Fixed base of a two-axis nanopositioning stage, 300 a year, clean-room air. Datum: centre of the underside, Z up, mm.
- Instrument: M3 cap screws from above at (-33, -33), (-10, 33), (33, -10).
- Fixed frame, resting at Z 5.6: M2 screws entering 3.1 at (-34, 0), (-34, 30.5), (11, 32), (23, -31), (-12, -31); 2 mm dowels at (-32.5, 34), (-22.5, 34).
- Ring above, moving in X: 4.5 mm screw heads down to Z 3.5 at (±17.5, ±17.5); a 2 mm pin down to Z 3 at (-7.5, 22.5), to be stopped after 0.2.
- Sleeve, 41.95 outside, 40 bore, Z 1 to 24.
- Wiring: 5 mm tubes at (31.5, 6.6), (31.5, 28.3); board 6.2 x 37 x 0.8; cables in 3.4 mm boots leaving +X at Y 12 and 20.5; cover 14.6 x 43.6 x 1.5, M2 screws at (33.5, -2.5), (33.5, 33.5).
- Table underside at Z 24.4: catch a leaning hand near (-28, -28) after 0.1. That corner is free for 15.5 mm each way.
- Outline: 75 mm square.

The base has to hold a flexure frame flat, stay clear of moving screw heads and hide the wiring. I mill it from stress-relieved 6061 plate and skim the mounting face last. It is anodised black, with threads and fits masked.

- The floor is 5.6 mm thick. The M3 heads seat at Z 2.6, so a 3 mm head ends flush with the floor.
- Holes of 5.5 mm leave 0.5 mm round the moving heads. A 2.4 mm hole stops the 2 mm pin after 0.2 mm.
- A 42 mm seat leaves a shoulder 1 mm high under the sleeve.
- A 15 mm corner block rises to Z 24. A 0.3 mm pad on it leaves 0.1 mm under the table.
- The wiring bay is 4.8 mm deep, which leaves a 0.8 mm roof. Its two outer corners are cut off to make room for the cover's screws.
- The cover's rebate is 1.65 mm deep, so the 1.5 mm cover stays clear of the instrument.

The model, in build123d:

```python
"""Base."""

from build123d import *

SIDE, HEIGHT, CORNER = 75, 30, 3
HALF = SIDE / 2
APERTURE = 40
PLATE = 5.6  # the base's floor and the top plate
AIR = 0.4  # over the floor and under the table
LAYER = HEIGHT - 2 * (PLATE + AIR)
BLOCK = 15
BLOCK_R = 8  # inner corner
BLOCK_MOUNT, BACK_MOUNT, SIDE_MOUNT = MOUNTS = [(-33, -33), (-10, 33), (33, -10)]
ACCESS_D = 6.5
MOUNT_D, MOUNT_SEAT = 3.4, 2.6  # ISO 273 clearance for the user's ISO 4762 M3 screws, whose heads sink into the floor
DOWELS = [(34, -32.5), (34, -22.5)]
PIN_HOLE_D = 2.02  # reamed for ISO 8734 pins: a slip fit, with room for retaining compound
SLEEVE_SEAT_D = 42
SLEEVE_Z = 1
SMALL_THREAD = 2
FRAME_SCREWS = [(0, -34), (30.5, -34), (32, 11), (-31, 23), (-31, -12)]
CARRIAGE_PITCH = 35
CARRIAGE_SCREWS = [(i * CARRIAGE_PITCH / 2, j * CARRIAGE_PITCH / 2) for i in (-1, 1) for j in (-1, 1)]
HEAD_ROOM_D = 5.5  # in the base, round the heads of the carriage screws
DRIVE_WAY, SENSOR_WAY = (31.5, 6.6), (31.5, 28.3)
LEAD_WAYS = [DRIVE_WAY, SENSOR_WAY]
BUSH_ROOM_D = 5.4
STOP_PIN = (22.5, -7.5)
STOP_HOLE_D = 2.4
STOP_HOLE_DEPTH = 3.2
BLOCK_BUFFER = (-28, -28)
BUFFER_D = 3
BUFFER_GAP = 0.1
BAY_X, BAY_Y, BAY_W, BAY_L, BAY_DEPTH, BAY_R, BAY_CORNER = 22.5, 15.5, 12, 38, 4.8, 2, 5
COVER_W = HALF - BAY_X
COVER_L = 2 * (HALF - BAY_Y)
REBATE = 1.65
COVER_PITCH = 36
COVER_OFFSET = 3.5
COVER_AT = (BAY_X + COVER_W / 2, BAY_Y)
COVER_HOLES = [(-COVER_OFFSET, i * COVER_PITCH / 2) for i in (-1, 1)]
COVER_SCREWS = [(COVER_AT[0] - x, BAY_Y + y) for x, y in COVER_HOLES]
GROOVE_W = 3.6
GROOVE_H = 2.9
GROOVES = (12, 20.5)


def swapped(points):
    """Frame screws, dowels and stop pin are listed as (Y, X); this gives their places on the base."""
    return [(y, x) for x, y in points]


def outline():
    with BuildSketch() as square:
        Rectangle(SIDE, SIDE)
        chamfer(square.vertices(), CORNER)
    return square.sketch


def corner_block(grow=0):
    with BuildSketch() as block:
        with Locations((-HALF, -HALF)):
            RectangleRounded(2 * (BLOCK + grow), 2 * (BLOCK + grow), BLOCK_R + grow)
    return block.sketch


def bay_outline():
    with BuildSketch() as bay:
        with Locations((BAY_X + BAY_W / 2, BAY_Y)):
            Rectangle(BAY_W, BAY_L)
        chamfer(bay.vertices().group_by(Axis.X)[-1], BAY_CORNER)
        fillet(bay.vertices(), BAY_R)
    return bay.sketch


with BuildPart() as base:
    extrude(outline(), PLATE)
    extrude(outline() & corner_block(), PLATE + AIR + LAYER)
    with BuildSketch(Plane.XY.offset(PLATE + AIR + LAYER)), Locations(BLOCK_BUFFER):
        Circle(BUFFER_D / 2)
    extrude(amount=AIR - BUFFER_GAP)
    with Locations([(x, y, HEIGHT) for x, y in MOUNTS]):
        CounterBoreHole(MOUNT_D / 2, ACCESS_D / 2, HEIGHT - MOUNT_SEAT)
    with Locations((0, 0, PLATE)):
        CounterBoreHole(APERTURE / 2, SLEEVE_SEAT_D / 2, PLATE - SLEEVE_Z)
        for places, d in [(swapped(FRAME_SCREWS) + COVER_SCREWS, SMALL_THREAD), (swapped(DOWELS), PIN_HOLE_D),
                          (CARRIAGE_SCREWS, HEAD_ROOM_D), (LEAD_WAYS, BUSH_ROOM_D)]:
            with Locations(places):
                Hole(d / 2)
        with Locations(swapped([STOP_PIN])):
            Hole(STOP_HOLE_D / 2, STOP_HOLE_DEPTH)
    # rebate for the cover, wiring bay and two cable grooves
    with BuildSketch(), Locations((HALF, HALF)):
        RectangleRounded(2 * COVER_W, 2 * COVER_L, BAY_R)
    extrude(amount=REBATE, mode=Mode.SUBTRACT)
    extrude(bay_outline(), BAY_DEPTH, mode=Mode.SUBTRACT)
    with BuildSketch(), Locations([(HALF, y) for y in GROOVES]):
        Rectangle(COVER_W, GROOVE_W)
    extrude(amount=REBATE + GROOVE_H, mode=Mode.SUBTRACT)

result = base.part
```
